- A steering chain runs round four idler sprockets, each on top of its own upright. On two uprights a 4 mm motor bracket lies under the idler. This part lifts the other two idlers to the same height.
- Below it: the sawn end of a 25 mm square slotted profile. Only a 9 mm core, the webs to the corners and the slots' lips are solid.
- Above it: the idler's steel bush, with a foot 11 mm across. The sprocket's hub, 24 mm across, turns from 2.3 mm above the foot.
- An M6 screw on the common axis clamps bush, part and upright.
- The chain pulls sideways with up to 650 N, 5.8 mm above the part's top face.
- Two a year.

The height is settled by the bracket on the other uprights: 4 mm. What remains open is the width.

The chain tries to tip the idler with 650 N × 9.8 mm = 6.4 N m about the upright's end. Under a ring only as wide as the bush's 11 mm foot, the screw would need 6,400 / 5.5 = 1,160 N just to hold it down. Under a ring 24 mm across it needs about 530 N. The foot on top of the ring, with its shorter lever of 5.8 mm, then decides, at 690 N. It also rests on the webs around the core, not on the core alone, and stays inside the 25 mm upright.

The bore is 6.6 mm, clearance for M6. The ring is turned from 6061-T6 bar and parted off, which gives two parallel faces in one setting. It needs no other feature.

The part in CadQuery (millimetres):

```python
"""Idler spacer."""

import cadquery as cq

MEDIUM = 4
CLEAR = {3: 3.4, 4: 4.5, 5: 5.5, 6: 6.6}
SPACER_D = 24


def sleeve(d, inside, length):
    return cq.Workplane("XY").circle(d / 2).circle(inside / 2).extrude(length)


IDLER_SPACER = (SPACER_D, CLEAR[6], MEDIUM)

result = sleeve(*IDLER_SPACER)
```
